Wet cleaning by a floor robot is done by a cloth under a flat plate at its rear. The owner peels the cloth off, washes it and puts it back. Positions are from the robot's middle, rearward and sideways.

- The plate's flat underside is 3 mm above the floor.
- Its front edge lies at 40 mm for 105 mm to each side, then steps back to 56 mm. From there its edge follows corner arcs of radius 117 mm about points 31.5 mm back and to each side, and across the rear an arc of radius 313 mm that reaches 151 mm.
- Two strips of hook tape on the plate, 170 x 16 mm, lie across it at 70 and 118 mm.
- Water drips through five holes at 45 mm, spread over 160 mm.
- The drive wheels' inner faces are 109 mm to each side, and the wheels reach back to 47 mm.
- The cloth must press on the floor and cover the plate's whole underside, even when it is put on slightly askew.
- One goes with each robot: 60,000 a year.

The cloth must soak up drips along its front edge, spread them and cling to hook tape. Microfibre on a loop backing does all three, and holds anywhere on the tape, so the owner needn't line it up exactly.

At 4 mm thick under a plate 3 mm up, it is pressed by 1 mm, a quarter of its thickness. That keeps it on the floor across small hollows without much drag.

The outline is the plate's, grown by 1.5 mm all round, so it still covers the plate's edge when it is put on 1 mm askew. Between the wheels the cloth is then 106.5 mm wide to each side, 2.5 mm clear of them, and it steps back behind them as the plate does. Its front corners are rounded to 3 mm.

It is a flat shape with no holes, so a steel-rule die cuts it in one stroke, and the die is cheap to replace.

The part in build123d (millimetres):

```python
"""Mop cloth. Microfibre on a loop backing, drawn at its loose thickness."""

import math
from build123d import *

SIDE_R, CORNER_R, CORNER_AT = 327, 131, 31.5
CLOTH_T = 4
MOP_OFF = -14
MOP_FRONT = (105, 40, 56)


def outline(off, z, ahead=0):
    """The body's plan at an offset; ahead stretches its front half."""
    corners = [Vector(x * CORNER_AT, y * CORNER_AT - ahead * (y < 0), z) for x, y in ((1, -1), (1, 1), (-1, 1), (-1, -1))]
    sides = []
    for a, b in zip(corners, corners[1:] + corners[:1]):
        out = (b - a).normalized().cross(Vector(0, 0, 1))
        centre = (a + b) / 2 - out * math.sqrt((SIDE_R - CORNER_R) ** 2 - (b - a).length ** 2 / 4)
        sides.append([centre + way.normalized() * (SIDE_R + off) for way in (a - centre, out, b - centre)])
    arcs = []
    for side, after, corner in zip(sides, sides[1:] + sides[:1], corners[1:] + corners[:1]):
        middle = corner + ((side[2] + after[0]) / 2 - corner).normalized() * (CORNER_R + off)
        arcs += [Edge.make_three_point_arc(*side), Edge.make_three_point_arc(side[2], middle, after[0])]
    return Wire(arcs)


def polygon(points, r=0):
    with BuildSketch() as sketch:
        Polygon(*points, align=None)
        if r:
            fillet(sketch.vertices(), r)
    return sketch.sketch


def mop_plan(inset):
    x, nose, front = MOP_FRONT
    with BuildSketch() as plan:
        add(Face(outline(MOP_OFF - inset, 0)))
        add(polygon([(inset - x, nose + inset), (x - inset, nose + inset), (x - inset, front + inset), (200, front + inset), (200, 200), (-200, 200), (-200, front + inset), (inset - x, front + inset)]), mode=Mode.INTERSECT)
        fillet(plan.vertices().filter_by(lambda v: v.Y < front + 5), 3)
    return plan.sketch


with BuildPart() as cloth:
    extrude(mop_plan(-1.5), CLOTH_T, dir=(0, 0, 1))

result = cloth.part
```
